Heights are from the next link's port floor; angles are about the joint's axis.

- Joins a robot wrist's gear to the next link: 28 Nm peak.
- Port: lip bore 73 mm, 5 mm high, 76 mm outside. Ten M3 hexagon screws already stand in it on a 64 mm circle, at 30° steps except 0° and 180°. Heads are 5.5 mm across flats, washers 6 mm; 1.3 Nm each.
- A 3 mm pin stands 4 mm high at 180°, on the screw circle. An M2.5 x 6 locking screw enters through the lip at 0°, 2.2 mm up.
- Gear ring: face at 8 mm, outside 54 mm, bore 37 mm; eight M3 x 16 on 44 mm.
- Shaft seal: 26 x 4 mm, top at 9 mm.
- Steel tube: 12.04 mm, pressed in 5 mm deep. The next link's static drains from the port's bare floor through the flange into it, so both contacts must conduct.
- A loose ring, 73.2 mm bore, 1.8 mm high, ends at 8 mm.

The screws are already in the port, so the flange has ten keyholes. Each 6.6 mm eye passes a head, and a 10° twist brings a 3.4 mm slot under it. A 3.1 mm slot ends the twist on the pin, and a radial thread takes the locking screw.

At 1.3 Nm a screw pulls about 2.2 kN, and its washer bears on only 14 mm² round the slot: 155 MPa. The flange is 7075-T6, whose yield near 500 MPa leaves a threefold margin there. Ten screws hold 22 kN × 0.15 × 32 mm = 106 Nm by friction.

All the fits are round and concentric, so the piece is turned, then drilled, slotted and anodised. The face on the port floor and the tube's bore are masked for that, since the anodic layer insulates. A 72.9 mm spigot enters the lip, and a collar from 5.2 to 6.2 mm carries the loose ring. A 36.96 mm pilot centres the gear. The gear screws sink 3.2 mm into counterbores, clear of the port floor.

CAD program (CadQuery, mm):

```python
"""Small output flange."""

from math import cos, radians, sin
import cadquery as cq

PLAY, SEAM_PLAY = 0.04, 0.1  # come off the shaft
LEAD = 0.4  # lead-in chamfer
PITCH = {2.5: 0.45}
CLEARANCE = {3: 3.4}
LIP_WALL = 1.5
COLLAR_FROM, COLLAR_TO = 5.2, 6.2
KEYHOLE_PLATE = 7
SEAM_STEP = 30
SEAM_ANGLES = [a for a in range(0, 360, SEAM_STEP) if a % 180]  # five screws on each side
TWIST = 10  # carries each washer off its keyhole's eye, onto both flanks of the slot
DOWEL_SLOT = 3.1
ALIGN_SCREW, ALIGN_LENGTH, ALIGN_HEIGHT = 2.5, 6, 2.2

radius = 38
screw, seam_circle, keyhole = 3, 32, 6.6
ring, ring_pilot, ring_circle, ring_screws = 54, 37, 22, 8
seal = 26
tube_bearing = (12, 18, 4)

RING_FROM = 8
PILOT = 1
SHAFT_SEAL = 4
TUBE_SEAT = RING_FROM + PILOT - SHAFT_SEAL

recess = radius - LIP_WALL
ring_seat = screw + 0.2


def polar(radius, angle):
    return radius * cos(radians(angle)), radius * sin(radians(angle))


def slot(angle, width):
    """A slot along the chord that the twist spans."""
    chord = 2 * seam_circle * sin(radians(TWIST / 2))
    return (
        cq.Workplane("XY")
        .transformed(rotate=(0, 0, angle + TWIST / 2))
        .center(seam_circle * cos(radians(TWIST / 2)), 0)
        .slot2D(chord + width, width, 90)
        .extrude(KEYHOLE_PLATE)
    )


# Half section of the flange, with its spigot, collar and ring seat
r = recess - SEAM_PLAY / 2
top, seat = RING_FROM + PILOT, tube_bearing[0] / 2
pilot = (ring_pilot - PLAY) / 2
part = (
    cq.Workplane("XZ")
    .polyline([
        (seat, 0),
        (r - LEAD, 0), (r, LEAD),
        (r, COLLAR_FROM), (radius, COLLAR_FROM), (radius, COLLAR_TO), (r, COLLAR_TO),
        (r, KEYHOLE_PLATE), (ring / 2, KEYHOLE_PLATE),
        (ring / 2, RING_FROM), (pilot, RING_FROM),
        (pilot, top - 0.3), (pilot - 0.3, top),
        (seal / 2 + LEAD, top), (seal / 2, top - LEAD),
        (seal / 2, TUBE_SEAT),
        (seat + 0.2, TUBE_SEAT), (seat, TUBE_SEAT - 0.2),
    ])
    .close()
    .revolve(360, (0, 0), (0, 1))
)

# Ring screws, with their heads sunk in the underside
part = (
    part.faces("<Z").workplane(origin=(0, 0, 0))
    .polarArray(ring_circle, 0, 360, ring_screws)
    .cboreHole(CLEARANCE[screw], 2 * screw, ring_seat)
)

# Ten keyholes, and the slot in which the alignment pin ends the twist
eyes = (
    cq.Workplane("XY")
    .pushPoints([polar(seam_circle, a + TWIST) for a in SEAM_ANGLES])
    .circle(keyhole / 2)
    .extrude(KEYHOLE_PLATE)
)
part = part.cut(eyes)
for angle in SEAM_ANGLES:
    part = part.cut(slot(angle, CLEARANCE[screw]))
part = part.cut(slot(180, DOWEL_SLOT))

# The alignment screw's blind thread, drilled two pitches deeper
side = cq.Workplane("YZ", origin=(recess, 0, ALIGN_HEIGHT))
thread = side.circle(ALIGN_SCREW / 2).extrude(-ALIGN_LENGTH)
core = (
    cq.Workplane("YZ", origin=(recess, 0, ALIGN_HEIGHT))
    .circle((ALIGN_SCREW - PITCH[ALIGN_SCREW]) / 2)
    .extrude(-(ALIGN_LENGTH + 2 * PITCH[ALIGN_SCREW]))
)

result = part.cut(thread).cut(core)
```
